Two of these run lengthwise under a lift table's deck plate, left and right, and carry it: 600 a year.

Use the deck's centre and the plate's underside as datum. Each girder's inner face is 392 mm from the centre line, where cross tubes 50 mm high and a roller track are welded to it. Inside the folded end skirts the deck is 1,819 mm long, with 5 mm fold radii; the skirts reach 55 mm down.

Half the load, 11.1 kN, is spread along each girder. It is held up 780 mm from the centre at one end and by a roller at the other, between 396 and 772 mm. It must survive 1.5 times that load.

A safety switch sits on the inner face near each end. Its two M4 screws are 18 mm apart, centred 888 mm from the middle and 24.5 mm down. An M4 earth point is needed on the outer face at 730 mm.

The longest span comes with the deck low: 1,552 mm between supports. A spread load of 11.1 kN then bends the girder with about 1.8 kNm. A 50 x 50 x 5 box section sees about 160 MPa, or 240 MPa at the overload, even if the deck plate helps nothing. With a 3 mm wall the overload would bring about 340 MPa, close to the yield of S355, so the wall stays at 5 mm.

The 50 mm depth matches the cross tubes and stays within the skirt. A box also gives flat sides for the track and the switches.

The girder is sawn to 1,805 mm. That leaves 7 mm to each end skirt, so the tube lies on flat plate and does not ride up on the fold radius.

Its 5 mm wall takes the M4 threads directly: four for the two switches and one for the earth screw. They are drilled and tapped before welding, while the tube lies free: in the finished deck the outer screw of each switch sits 12.5 mm from the end skirt, too near for a drill chuck. The welding jig stops the tube by its end, so that the switches sit true to the deck.

The part in CadQuery (millimetres):

```python
"""Girder.

The origin is the tube's centre, 417 mm from the deck's centre line and 25 mm
below the plate's underside. -X faces the centre line, Y runs lengthwise, Z is up.
"""

import cadquery as cq

DECK_L = 1829
DECK_T = 5
GIRDER_W, GIRDER_H, GIRDER_WALL, GIRDER_L = 50, 50, 5, 1805
BOND_Y = 730
TRIP_DROP = 85
RAIL_LIP = 11
SWITCH_HOLES = 18
SWITCH_HOLE_AT = 30
PLUNGER_OUT = 13
TRIP_GAP = 1.5
TRIP_INSET = 26.5
TRIP_SWITCH_Y = DECK_L / 2 - TRIP_INSET
TRIP_SWITCH_DROP = TRIP_DROP - RAIL_LIP - TRIP_GAP - PLUNGER_OUT
SIDES = (-1, 1)

SWITCH_HOLE_Z = GIRDER_H / 2 + DECK_T - TRIP_SWITCH_DROP + SWITCH_HOLE_AT


def box_section(w, h, wall, length):
    bore = (
        cq.Workplane("XY")
        .box(w - 2 * wall, length, h - 2 * wall)
        .edges("|Y")
        .fillet(0.5 * wall)
    )
    return cq.Workplane("XY").box(w, length, h).edges("|Y").fillet(1.5 * wall).cut(bore)


# M4 holes through one wall
switch_holes = (
    cq.Workplane("YZ", origin=(-GIRDER_W / 2, 0, 0))
    .pushPoints([(end * TRIP_SWITCH_Y + s * SWITCH_HOLES / 2, SWITCH_HOLE_Z)
                 for end in SIDES for s in SIDES])
    .circle(4 / 2)
    .extrude(GIRDER_WALL + 2)
)
bond_hole = (
    cq.Workplane("YZ", origin=(GIRDER_W / 2, BOND_Y, 0))
    .circle(4 / 2)
    .extrude(-(GIRDER_WALL + 2))
)

girder = (
    box_section(GIRDER_W, GIRDER_H, GIRDER_WALL, GIRDER_L)
    .cut(switch_holes)
    .cut(bond_hole)
)

result = girder
```
